A threaded setting ring inside a sleeve must be kept from turning, yet be freed by hand within seconds. The lock goes round the sleeve in a groove 30.4 mm across at the root and 1.3 mm wide; the sleeve's rim beside it is 32.2 mm across, and nothing may stand above that while it spins. In the groove's middle plane a radial 1.2 mm hole leads through the wall to the ring's 29 mm thread. The ring has notches 2 mm wide, with straight walls down to 26.5 mm diameter and a round bottom below. Chips and cutting oil reach it. Plan for 3,000 a year.

One bent spring wire does the whole job: a hoop that grips the groove and a leg that goes through the hole.

The 0.9 mm wire fills the space between groove root and rim exactly, since 30.4 + 2 × 0.9 = 32.2 mm, so nothing stands out. It also passes the 1.2 mm hole with 0.3 mm to spare. With the hoop in its groove, the leg ends at 26.5 mm diameter, 1.25 mm inside the thread, where the notch still has straight walls to hold it.

In the groove the hoop covers 310 degrees. That is well past half a turn, so it can't fall off, and the opening lets it spring over the rim. A hoop wound to 30.4 mm inside, just like the groove's root, wouldn't grip. So the free hoop measures 28.9 mm inside, 1.5 mm tighter, and is drawn that way; the same length of wire covers about 326 degrees when free and 310 in the groove. The leg turns inward on a centre-line radius of 0.9 mm, one wire thickness, which spring wire can take and which keeps the bend close to the hole.

The part in FreeCAD (millimetres):

```python
"""Ring clip, drawn free; it opens by 1.5 mm to sit in the groove, and so grips it. The leg lies on +X; the hoop runs clockwise from there."""

from math import asin, cos, degrees, radians
import FreeCAD as App
import Part
from FreeCAD import Vector

GROOVE_D = 30.4
NOTCH_W = 2
NOTCH_ROOT_D = 24.5
WIRE_D = 0.9
FREE_D = 28.9  # inside the free hoop

# In the groove
CLIP_ARC = 310
LEG_BEND_R, LEG_END_D = 0.9, NOTCH_ROOT_D + NOTCH_W  # the leg ends where the notch's straight walls do
CLIP_R = (GROOVE_D + WIRE_D) / 2
LEG_L = (CLIP_R - LEG_BEND_R) * cos(asin(LEG_BEND_R / (CLIP_R - LEG_BEND_R))) - LEG_END_D / 2

# Free
FREE_R = (FREE_D + WIRE_D) / 2
FREE_ARC = CLIP_ARC * CLIP_R / FREE_R  # the same length of wire
LEG_LEAD = degrees(asin(LEG_BEND_R / (FREE_R - LEG_BEND_R)))  # from the leg to the start of its bend

Z = Vector(0, 0, 1)
bend_x = (FREE_R - LEG_BEND_R) * cos(radians(LEG_LEAD))

hoop = Part.makeCircle(FREE_R, Vector(0, 0, 0), Z, -LEG_LEAD - FREE_ARC, -LEG_LEAD)
bend = Part.makeCircle(LEG_BEND_R, Vector(bend_x, -LEG_BEND_R, 0), Z, -LEG_LEAD, 90)
leg = Part.makeLine(Vector(bend_x, 0, 0), Vector(bend_x - LEG_L, 0, 0))
path = Part.Wire([hoop, bend, leg])

start = hoop.valueAt(hoop.FirstParameter)
direction = hoop.tangentAt(hoop.FirstParameter)
profile = Part.Wire([Part.makeCircle(WIRE_D / 2, start, direction)])
clip = path.makePipeShell([profile], True, False)

result = clip
Part.show(result)
```
